- Links the tilting and turning joints of a 180 kg robot's wrist.
- Datum: tilt axis along y through the origin; x forward, z up.
- Tilt reducer: seat at y = 20, 184 mm pilot, 16 M8 on 204 mm. Its motor's face is at y = 97, on the same axis.
- Turning reducer: upright axis at x = 280, seat at z = −198 from below, 210 mm pilot, 12 M8 on 230 mm. A 70 mm cable tube passes through. Its motor stands 110 mm to the side, 4° from +y toward −x, face at z = −100.
- Both motors: 110 mm pilot, four M8 on 145 mm. Both gearings run in oil. An 8 mm dowel on each reducer's screw circle, toward −x, clocks its case.
- Peak torque: 2.7 kN m tilting, 2.0 kN m turning.
- Two stop buffers, 56 mm long, strike at 142 mm radius from the tilt axis, with up to 54 kN. Their middles are then at 0° and 145° from x toward z. They lie between y = −16 and y = 14, on a lug of the forearm that sweeps 168 mm round the tilt axis.
- Also fixed to it: a hose clamp at y = −146 (two M8, 112 mm apart), a small one on the tilt hub (two M6, 54 mm apart), an M10 zeroing gauge that feels the cable tube at z = −84, and the torque arm of a rotary feed-through (M6 at x = 342, y = 0, z = −74).
- With the arm stretched out it hangs 2.6 m or more from the shoulder, so mass counts.
- 800 a year.

Two gear housings at right angles, joined by a short beam, and light: one cored sand casting in A356, delivered in T6, does it. At 2.6 m each kilogram costs the shoulder about 26 N m, and iron would weigh 2.7 times as much.

- The beam is hollow with 12 mm walls, and swells into a round hub at each joint.
- Behind each reducer an oil room is cored out. Bosses inside it keep the motor's threads blind, so no oil creeps out along the screws.
- The reducers' M8 screws reach 16 mm into the aluminium, twice their diameter. Friction holds 16 x 25 kN x 0.12 x 0.102 m = 4.9 kN m at the tilt joint, against 2.7.
- Two abutments for the buffers grow out of the tilt hub.
- Seats and pilots are milled from four sides. A flat milled parallel to the turning axis supports the casting while the tilt seat is cut.

The part in FreeCAD (millimetres):

```python
"""Wrist frame."""

import math
import FreeCAD as App
import Part
from FreeCAD import Vector


class Bolts:
    def __init__(self, count, size, circle, length):
        self.count, self.size, self.circle, self.length = count, size, circle, length


class Motor:
    def __init__(self, pilot, flange, bolts):
        self.pilot, self.flange, self.bolts = pilot, flange, bolts


class Reducer:
    def __init__(self, flange, pilot, near, far, length, case_bolts, bore, room, deck, motor, offset, angle):
        self.flange, self.pilot, self.near, self.far, self.length = flange, pilot, near, far, length
        self.case_bolts, self.bore, self.room, self.deck = case_bolts, bore, room, deck
        self.motor, self.offset, self.angle = motor, offset, angle


class Stop:
    """A lug's angle, from it to each buffer's middle, and how far it turns to each abutment."""

    def __init__(self, buffer, radius, angle, spread, turns):
        self.buffer, self.radius, self.angle, self.spread, self.turns = buffer, radius, angle, spread, turns


class Holder:
    def __init__(self, width, screws, size):
        self.width, self.screws, self.size = width, screws, size


WRIST_X, WRIST_DROP = 280, 250
STOCK, DRAFT = 3, 1.5  # on machined faces; degrees on walls that the pattern forms
CLEARANCE = {6: 6.6}
PITCH = {6: 1, 8: 1.25, 10: 1.5}
TAP_DRILL = {6: 5, 8: 6.8, 10: 8.5}
SMALL = Motor(pilot=110, flange=12, bolts=Bolts(4, 8, 145, 25))
A5 = Reducer(flange=224, pilot=184, near=16, far=35, length=72, case_bolts=Bolts(16, 8, 204, 35),
             bore=0, room=92, deck=112, motor=SMALL, offset=0, angle=0)
A6 = Reducer(flange=250, pilot=210, near=16, far=30, length=66, case_bolts=Bolts(12, 8, 230, 30),
             bore=71, room=105, deck=128, motor=SMALL, offset=110, angle=94)
RIM = 6
PILOT_DEPTH = 14
SHAFT_WAY = 66
SPURS = {A6: (83, 16)}  # centre gear's z and width
DOWEL = 8
DOWEL_LENGTH = 16
OIL_PLUG = 10
TUBE_SEALS = {A6: (85, 8)}  # outside and width, DIN 3760
GEAR_GAP = 3  # from a centre gear to the faced bosses over it
FEELER = 40
FEELER_GAP = 2
NOTCHES = {A5: -70}  # angle of the zeroing notch on a reducer's case, which is dowelled to its link
WRIST_BUFFER = (48, 30, 56)
STOPS = {A5: Stop(WRIST_BUFFER, 142, NOTCHES[A5], 24, (46, -121))}
ARM_WALL = 12
WRIST_ROWS = [(-104, 28, 88, -122, -50, 3.5), (-50, 24, 92, -184, -30, 4), (10, 22, 94, -211, -10, 5),
              (105, 14, 102, -212, 14, 5), (190, -62, 118, -211, -92, 5), (270, -116, 122, -208, -108, 5)]
WRIST_HUB, WRIST_POT, WRIST_SKIRT = 252, 282, -213
FLANGE_T = 22
FLANGE_STEP = 8
SWIVEL_LENGTH = 168
SWIVEL_ARM = 62
WIDE = Holder(width=40, screws=112, size=8)
NARROW = Holder(width=22, screws=54, size=6)
X, Y, Z = Vector(1, 0, 0), Vector(0, 1, 0), Vector(0, 0, 1)


def facing(at, way, along=X):
    """A work plane at a point, looking out along way."""
    return App.Placement(Vector(at), App.Rotation(along, way.cross(along), way, "ZXY"))


def offset(plane, z, at=(0, 0)):
    """The plane at height z of another, with its origin over a spot."""
    return plane * App.Placement(Vector(at[0], at[1], z), App.Rotation())


def spun(plane, angle):
    """A plane turned about its own z."""
    return plane * App.Placement(Vector(0, 0, 0), App.Rotation(Z, angle))


def back(plane, z=0):
    """The plane at height z of another, looking the other way."""
    return plane * App.Placement(Vector(0, 0, z), App.Rotation(X, 180))


def polar(radius, angle):
    return radius * math.cos(math.radians(angle)), radius * math.sin(math.radians(angle))


def upright(angle):
    """A direction in the arm's plane, from forward toward up."""
    x, z = polar(1, angle)
    return Vector(x, 0, z)


def circle_of(bolts):
    return [polar(bolts.circle / 2, (k + 0.5) * 360 / bolts.count) for k in range(bolts.count)]


def pair(apart):
    return [(-apart / 2, 0), (apart / 2, 0)]


def lean(height, draft=DRAFT):
    """How much wider a drafted feature is at its root."""
    return 2 * height * math.tan(math.radians(draft))


def outline(corners, inset=0):
    """A closed wire through corners, each a point and its rounding radius; inset draws rounded corners inward."""
    bends = []
    for i, (p, radius) in enumerate(corners):
        if not radius:
            bends.append([p])
            continue
        u = (corners[i - 1][0] - p).normalize()
        v = (corners[(i + 1) % len(corners)][0] - p).normalize()
        half = u.getAngle(v) / 2
        inward = (u + v).normalize() * (1 / math.sin(half))
        p = p + inward * inset
        radius = radius - inset
        reach = radius / math.tan(half)
        bends.append([p + u * reach, p + inward * (radius * (1 - math.sin(half))), p + v * reach])
    edges = []
    for bend, after in zip(bends, bends[1:] + bends[:1]):
        if len(bend) == 3:
            edges.append(Part.Arc(*bend).toShape())
        edges.append(Part.LineSegment(bend[-1], after[0]).toShape())
    return Part.Wire(edges)


def rod(d, z0, z1, plane):
    """Cylinder square to a plane."""
    return Part.makeCylinder(d / 2, z1 - z0, Vector(0, 0, z0)).transformed(plane.toMatrix())


def prism(points, z0, z1, plane, radius=0, draft=0):
    """An outline extruded square to a plane, with round corners and draft if asked."""
    root = outline([(Vector(x, y, z0), radius) for x, y in points])
    if draft:
        top = outline([(Vector(x, y, z1), radius) for x, y in points], lean(z1 - z0, draft) / 2)
        solid = Part.makeLoft([root, top], True, True)
    else:
        solid = Part.Face(root).extrude(Vector(0, 0, z1 - z0))
    return solid.transformed(plane.toMatrix())


def block(length, width, z0, z1, plane=App.Placement(), radius=0, at=(0, 0), draft=0):
    """A block square to a plane, with round corners and draft if asked."""
    more = lean(z1 - z0, draft)
    x, y = (length + more) / 2, (width + more) / 2
    corners = [(at[0] + i * x, at[1] + j * y) for i, j in ((-1, -1), (1, -1), (1, 1), (-1, 1))]
    return prism(corners, z0, z1, plane, radius + more / 2, draft)


def revolved(profile):
    """A solid of revolution about z, from (diameter, z) corners; a third number rounds that corner."""
    corners = [(Vector(c[0] / 2, 0, c[1]), c[2] if len(c) == 3 else 0) for c in profile]
    return Part.Face(outline(corners)).revolve(Vector(0, 0, 0), Z, 360)


def turned(profile, plane):
    return revolved(profile).transformed(plane.toMatrix())


def spline(points, start, end):
    """A cubic spline through points at even parameters, with the given derivatives at its ends."""
    n = len(points) - 1
    first, last = points[0] + start * (1 / 3), points[-1] - end * (1 / 3)
    weights = [7.0] + [8.0] * (n - 3) + [7.0]
    sums = [p * 12 for p in points[1:-1]]
    sums[0] = sums[0] - first * 3
    sums[-1] = sums[-1] - last * 3
    for i in range(1, n - 1):
        f = 2 / weights[i - 1]
        weights[i] -= 2 * f
        sums[i] = sums[i] - sums[i - 1] * f
    inner = [sums[-1] * (1 / weights[-1])]
    for i in reversed(range(n - 2)):
        inner = [(sums[i] - inner[0] * 2) * (1 / weights[i])] + inner
    curve = Part.BSplineCurve()
    curve.buildFromPolesMultsKnots([points[0], first, *inner, last, points[-1]], [4] + [1] * (n - 1) + [4],
                                   [float(k) for k in range(n + 1)], False, 3)
    return curve.toShape()


def section(x, y0, y1, z0, z1, n, mid):
    """The outline across x, widest at height mid. n: 2 an ellipse, 6 nearly square. Both halves lean in by the draft."""
    y, half, edges = (y0 + y1) / 2, (y1 - y0) / 2, []
    for high in (z1 - mid, z0 - mid):
        inward = lean(abs(high)) / 2
        turns = [k * math.pi / 200 for k in range(201)]
        rise = [abs(math.sin(t)) ** (2 / n) if 0 < k < 200 else 0 for k, t in enumerate(turns)]
        fine = [(y + (half - inward * r) * math.copysign(abs(math.cos(t)) ** (2 / n), math.cos(t)), mid + high * r) for t, r in zip(turns, rise)]
        run = [0]
        for a, b in zip(fine, fine[1:]):
            run.append(run[-1] + math.dist(a, b))
        points, i = [Vector(x, *fine[0])], 0
        for k in range(1, 12):
            s = run[-1] * k / 12
            while run[i + 1] <= s:
                i += 1
            t = (s - run[i]) / (run[i + 1] - run[i])
            points.append(Vector(x, *[u + (v - u) * t for u, v in zip(fine[i], fine[i + 1])]))
        points.append(Vector(x, *fine[-1]))
        start, end = [Vector(0, -inward, way * high).normalize() * (run[-1] / 12) for way in (1, -1)]
        if high < 0:  # the lower half runs back to the start of the upper one
            points.reverse()
            start, end = end * -1, start * -1
        edges.append(spline(points, start, end))
    return Part.Wire(edges)


def even(rows, count):
    """Rows at even steps, on curves through the given ones that never overshoot them."""
    steps = [math.hypot(b[0] - a[0], max(abs(v - u) for u, v in zip(a[1:5], b[1:5]))) for a, b in zip(rows, rows[1:])]
    rates = [[(v - u) / h for u, v in zip(a, b)] for a, b, h in zip(rows, rows[1:], steps)]
    slopes = [rates[0], *([2 * p * q / (p + q) if p * q > 0 else 0 for p, q in zip(a, b)] for a, b in zip(rates, rates[1:])), rates[-1]]
    for i in range(count):
        s, k = i * sum(steps) / (count - 1), 0
        while k < len(steps) - 1 and s > steps[k]:
            s, k = s - steps[k], k + 1
        t, h = s / steps[k], steps[k]
        yield [(1 + 2 * t) * (1 - t) ** 2 * a + t * (1 - t) ** 2 * h * p + t * t * (3 - 2 * t) * b + t * t * (t - 1) * h * q
               for a, b, p, q in zip(rows[k], rows[k + 1], slopes[k], slopes[k + 1])]


def sculpted(rows, wall=0, count=20):
    """A smooth solid along x through rows; with wall, the room inside it."""
    rows = [(x, y0 + wall, y1 - wall, z0 + wall, z1 - wall, n) for x, y0, y1, z0, z1, n in rows]
    return Part.makeLoft([section(*r, (r[3] + r[4]) / 2) for r in even(rows, count)], True, False, False, 8)


def seat(plane, d, rise, lead=0):
    """Cutter for a round face or bore: its height and its lead-in."""
    mouth = [(d, rise - lead), (d + 2 * lead, rise)] if lead else [(d, rise)]
    return turned([(0, 0), (d, 0), *mouth, (0, rise)], plane)


def pad(plane, length, width, rise):
    """Cutter for a flat with round ends."""
    x, r = (length - width) / 2, width / 2
    edges = [Part.LineSegment(Vector(-x, -r, 0), Vector(x, -r, 0)),
             Part.Arc(Vector(x, -r, 0), Vector(x + r, 0, 0), Vector(x, r, 0)),
             Part.LineSegment(Vector(x, r, 0), Vector(-x, r, 0)),
             Part.Arc(Vector(-x, r, 0), Vector(-x - r, 0, 0), Vector(-x, -r, 0))]
    flat = Part.Face(Part.Wire([e.toShape() for e in edges]))
    return flat.extrude(Vector(0, 0, rise)).transformed(plane.toMatrix())


def flank(plane, length, rise):
    """Cutter for an upright face along the plane's x, with the stock on its +y side."""
    return Part.makeBox(length, STOCK + 1, rise, Vector(-length / 2, 0, 0)).transformed(plane.toMatrix())


CENTRE = [(0, 0)]


def drilling(size, depth, kind):
    """The drill's size and its depth at full diameter."""
    if kind == "tap":
        return TAP_DRILL[size], depth + 3 * PITCH[size]
    return (size - (0.5 if size > 13 else 0.2), depth + 2) if kind == "ream" else (size, depth)


def holes(plane, spots, size, full, kind="drill"):
    """Cutters for holes. kind: drill, tap, ream or spot (face); full is the depth at the full size."""
    d, depth = drilling(size, full, kind)
    step = [(size, -full), (d, -full)] if d < size else []
    hole = revolved([(0, 1), (size, 1), *step, (d, -depth), (0, -depth - 0.3 * d * (kind != "spot"))])
    return [hole.transformed(offset(plane, 0, spot).toMatrix()) for spot in spots]


CASE_AT = {A5: facing((0, -15, 0), Y), A6: facing((WRIST_X, 0, FLANGE_T - WRIST_DROP), Z)}
OIL_PLUGS = {A5: [(78, 0), (-78, 0)], A6: [(-30, -76), (45, -68)]}


def motor_face(r):
    return offset(spun(CASE_AT[r], r.angle), r.deck, (r.offset, 0))


def gear_room(body, r):
    """The cored oil room behind a reducer, with bosses that keep the motor's threads blind, and the ways for its shaft and the cable tube."""
    d, wide, threads_end = r.pilot - 2 * STOCK, r.pilot + 22, r.far + 36
    body = body.cut(turned([(0, r.far - 10), (d, r.far - 10), (d, threads_end), (wide, threads_end + 9), (wide, r.room - 5), (wide - 10, r.room), (0, r.room)], CASE_AT[r]))
    body = body.fuse([rod(2 * r.motor.bolts.size, r.room - r.deck - 4, -10, offset(motor_face(r), 0, spot)) for spot in circle_of(r.motor.bolts)])
    body = body.cut(rod(SHAFT_WAY, r.length - r.deck + 3, 10, motor_face(r)))
    if r.bore:
        body = body.cut(rod(r.bore + 6, r.room - 5, r.deck + 10, CASE_AT[r]))
    return body


def case_dowel_spot(r):
    return [(-r.case_bolts.circle / 2, 0)]


def case_cuts(r, face, deck):
    """Face, seat, dowel hole and threads for a reducer's case; face, pilot and threads for its motor; on a hollow one the seal's seat, and room over the centre gear."""
    side, top, m, bolts = back(CASE_AT[r], r.far), motor_face(r), r.motor, r.motor.bolts
    cuts = [seat(side, face, STOCK + 1), seat(offset(side, -PILOT_DEPTH), r.pilot, PILOT_DEPTH, 1),
            *holes(side, circle_of(r.case_bolts), r.case_bolts.size, r.case_bolts.length - (r.far - r.near) + 3, "tap"),
            *holes(side, case_dowel_spot(r), DOWEL, DOWEL_LENGTH / 2, "ream"),
            seat(top, deck, STOCK + 1), seat(offset(top, -RIM), m.pilot, RIM, 1),
            *holes(top, circle_of(bolts), bolts.size, bolts.length - m.flange + bolts.size / 4, "tap")]
    if r.bore:
        (outside, width), (z, gear_width) = TUBE_SEALS[r], SPURS[r]
        ceiling = back(top, z + gear_width + GEAR_GAP - r.deck)
        cuts += [seat(back(CASE_AT[r], r.room + width), outside, width, 1),
                 *holes(offset(ceiling, STOCK), circle_of(bolts)[1:3], 2 * bolts.size + 2, STOCK, "spot")]
    return cuts


def oil_holes(r):
    return holes(offset(CASE_AT[r], r.deck), OIL_PLUGS[r], OIL_PLUG, r.deck - r.room + 7, "tap")


def plug_seats(r):
    """A hollow reducer's oil plugs lie outside the motor's face, so each sealing ring has a spot face"""
    return holes(offset(CASE_AT[r], r.deck + STOCK), OIL_PLUGS[r], 2 * OIL_PLUG, STOCK, "spot")


def return_holes(r):
    """Inside the motor's O-ring: they lead oil back from its pilot, and hold the casting on the machine."""
    spots = circle_of(Bolts(4, 6, 90, 0))
    return holes(offset(motor_face(r), STOCK), spots[1:3] if r.offset else spots, CLEARANCE[6], r.deck - r.room + 7)


def swung(plane, angle):
    """A level joint's plane, with its x turned from forward toward up."""
    return spun(plane, -angle)


def abutments(r, z0, z1, foot):
    """Two cast blocks that the buffers run against. foot: the corners by which one grows out of its casting, as radius and distance behind its face."""
    s = STOPS[r]
    top, face = s.radius + s.buffer[0] / 2, s.buffer[2] / 2 - 1
    blocks = []
    for way, turn in zip((1, -1), s.turns):
        corners = [(foot[-1][0], face), (top, face), *[(x, face + y) for x, y in foot]]
        blocks.append(prism([(x, way * y) for x, y in corners[::way]], -z1, -z0, back(swung(CASE_AT[r], s.angle + turn + way * s.spread)), radius=5, draft=DRAFT))
    return blocks


def holder_boss(plane, h, depth):
    """A cast pad for a hose holder."""
    return block(h.screws + 3 * h.size, h.width, -depth, 0, plane, radius=h.width / 2 - 6, draft=DRAFT)


def holder_holes(plane, h):
    return holes(plane, pair(h.screws), h.size, 2 * h.size + 1, "tap")


WRIST_HOLDERS = [(facing((262, -146, -143), Vector(0, -1, 0), upright(62)), WIDE), (facing(upright(75) * 130 + Y * 60, upright(75), Y), NARROW)]
NOTCH_RADIUS, NOTCH_ANGLE, NOTCH_Z = (A6.bore - 1) / 2, 215, A6.deck + 16  # A6 is zeroed on its cable tube
WRIST_CARTRIDGE = spun(CASE_AT[A6], NOTCH_ANGLE) * facing((NOTCH_RADIUS + FEELER_GAP + FEELER, 0, NOTCH_Z), X, Y)
SWIVEL_POST = facing((WRIST_X + SWIVEL_ARM, 0, FLANGE_STEP + SWIVEL_LENGTH - WRIST_DROP), Z)  # keeps the feed-through's head from turning
WRIST_REST = facing((-50, 56, 146), Z)  # pad by which the hub is fed, and on which it rests in the machine
WRIST_FLANK = facing((WRIST_X - 8, 186, -141), Z)  # milled parallel to the axis of A6, the turning joint; the frame lies on it while the seat of A5, the tilting joint, is cut
WRIST_CUTS = [seat(offset(WRIST_REST, -2), 84, STOCK), flank(WRIST_FLANK, 96, 42), pad(WRIST_HOLDERS[0][0], 156, 46, STOCK)]
WRIST_JIG = [*holes(WRIST_CARTRIDGE, CENTRE, 10, 30, "tap"), *holder_holes(*WRIST_HOLDERS[0]), *holder_holes(*WRIST_HOLDERS[1]),
             *oil_holes(A5), *oil_holes(A6), *holes(SWIVEL_POST, CENTRE, 6, 14, "tap")]
WRIST_WINDOW, LUG_SWING = facing((46, 60, -166), Y), 2 * STOPS[A5].radius + 62
WRIST_TOOLING_JIG = holes(WRIST_WINDOW, pair(90), 6.6, 50)  # hold the casting on the machine


def wrist_room():
    """The core that hollows the beam"""
    room = sculpted(WRIST_ROWS, ARM_WALL)
    room = room.cut(block(100, 300, -250, 50, at=(WRIST_ROWS[0][0] - 30, 0)))
    room = room.cut(rod(WRIST_HUB - 10, 0, 200, CASE_AT[A5]))
    room = room.cut(rod(LUG_SWING + 2 * ARM_WALL, -200, A5.far + ARM_WALL, CASE_AT[A5]))
    room = room.cut(rod(WRIST_POT + 4, 0, 300, CASE_AT[A6]))
    room = room.cut(rod(206, -46, 100, motor_face(A6)))
    room = room.fuse(block(136, 48, 0, 60, WRIST_WINDOW, radius=22))
    return max(room.Solids, key=lambda s: s.Volume)


def cast_wrist_frame():
    skirt = WRIST_SKIRT - CASE_AT[A6].Base.z
    wrist = sculpted(WRIST_ROWS)
    wrist = wrist.cut(wrist_room())
    wrist = wrist.fuse(turned([(0, skirt), (WRIST_POT - 3, skirt, 6), (WRIST_POT + 2, A6.deck + STOCK, 24), (0, A6.deck + STOCK)], CASE_AT[A6]))
    wrist = wrist.cut(rod(LUG_SWING, -200, A5.far + 2, CASE_AT[A5]))  # the forearm's lug swings here
    wrist = wrist.fuse(turned([(0, A5.far - STOCK), (WRIST_HUB, A5.far - STOCK), (WRIST_HUB - 8, A5.deck - 2, 24), (182, A5.deck - 2), (178, A5.deck + STOCK), (0, A5.deck + STOCK)], CASE_AT[A5]))
    for abutment in abutments(A5, 0, 84, [(158, 36), (70, 70)]):
        wrist = wrist.fuse(abutment)
    wrist = wrist.cut(rod(A5.flange + 10, -10, A5.far - STOCK, CASE_AT[A5]))
    wrist = wrist.fuse(turned([(0, -72), (88, -72, 10), (100, -40, 10), (174, -34, 8), (174, STOCK), (0, STOCK)], motor_face(A6)))
    wrist = wrist.cut(rod(182, STOCK, 100, motor_face(A6)))
    wrist = wrist.cut(block(200, 200, 189, 210, facing((WRIST_X, 0, -100), Y)))  # flat to rest on in the machine
    wrist = wrist.fuse(block(44, 66, -60, 0, WRIST_REST, radius=5, draft=DRAFT))
    wrist = wrist.fuse(block(28, 36, -24, 0, WRIST_CARTRIDGE, radius=8, at=(0, -4)))
    for plane, h in WRIST_HOLDERS:
        wrist = wrist.fuse(holder_boss(offset(plane, 2 * (h is WIDE)), h, 36))
    wrist = wrist.fuse(turned([(0, -32), (24, -32), (20, 0), (0, 0)], SWIVEL_POST))
    wrist = wrist.cut(turned([(0, skirt - 5), (A6.flange + 10, skirt - 5), (A6.flange + 8, A6.far - STOCK), (0, A6.far - STOCK)], CASE_AT[A6]))
    wrist = gear_room(wrist, A5)
    wrist = gear_room(wrist, A6)
    return wrist.removeSplitter()


wrist = cast_wrist_frame()
for cutters in (case_cuts(A5, A5.flange + 4, 184), case_cuts(A6, A6.flange + 6, 178), WRIST_CUTS,
                WRIST_TOOLING_JIG + WRIST_JIG, return_holes(A6) + plug_seats(A6)):
    wrist = wrist.cut(cutters)

result = wrist.removeSplitter()
Part.show(result)
```
